Three battery packs lie side by side in a boat's electronics case, and two of these hold them down when the boat is carried, tipped or dropped onto a bank.

Together the packs are 147 mm wide and 145 long. Take the heights from the tops of four threaded posts, M3, 4.2 mm across, which stand at 85 mm either side of the middle. The packs' tops are 23 mm above the posts, with the soft mat beneath them squeezed. Circuit boards begin 110 mm from the middle.

Count on 20 N upward on each, spread over the packs, besides the mat's own push. The packs have soft skins, so no sharp edges. The case is dry inside. Four a year.

A hat-shaped strip does the job in one piece: a flat top across the packs, two legs, and two feet on the posts. It is laser-cut from 1.5 mm 5052 and bent, feet first, then tumbled so no edge cuts a pack.

Between the legs it is 148 mm wide, 1 mm more than the packs. The top's underside is 23 mm above the posts, in contact with the packs. Each foot is 16 mm long, with a 3.4 mm hole at 85 mm, and ends 90 mm from the middle, well short of the boards.

At 20 mm wide the section has 7.5 mm³. 20 N spread over 148 mm gives 370 N mm, or 49 MPa. The mat's push adds to that and depends on its foam. A stiff mat would bow the strap, so choose a soft one.

The part in CadQuery (millimetres):

```python
"""Battery strap."""

import cadquery as cq

CLEAR = {3: 3.4, 4: 4.5, 5: 5.5}
STANDOFF_H = 8
SHEET_T = 2
PACK_W = 49
PACK_H = 27
MAT_GAP = 2
PACK_Z = SHEET_T + MAT_GAP
STRAP_T, STRAP_W, STRAP_FOOT, STRAP_SPAN = 1.5, 20, 16, 3 * PACK_W + 1
STRAP_SCREW_Y = STRAP_SPAN / 2 + STRAP_FOOT - 5

half, top = STRAP_SPAN / 2, PACK_Z + PACK_H - STANDOFF_H
end = half + STRAP_FOOT

strap = (
    cq.Workplane("YZ")
    .polyline([
        (-end, 0), (-half, 0), (-half, top), (half, top), (half, 0), (end, 0),
        (end, STRAP_T), (half + STRAP_T, STRAP_T), (half + STRAP_T, top + STRAP_T),
        (-half - STRAP_T, top + STRAP_T), (-half - STRAP_T, STRAP_T), (-end, STRAP_T),
    ])
    .close()
    .extrude(STRAP_W / 2, both=True)
)

# bent at an inner radius of one thickness
strap = strap.edges("|X exc (<Z or >Z or <Y or >Y)").fillet(STRAP_T)
strap = strap.edges("(|X and (<Z or >Z)) exc (<Y or >Y)").fillet(2 * STRAP_T)

strap = strap.edges("|Z and (<Y or >Y)").fillet(3)
strap = (
    strap.faces(">Z")
    .workplane(origin=(0, 0, 0))
    .pushPoints([(0, -STRAP_SCREW_Y), (0, STRAP_SCREW_Y)])
    .hole(CLEAR[3])
)

result = strap
```
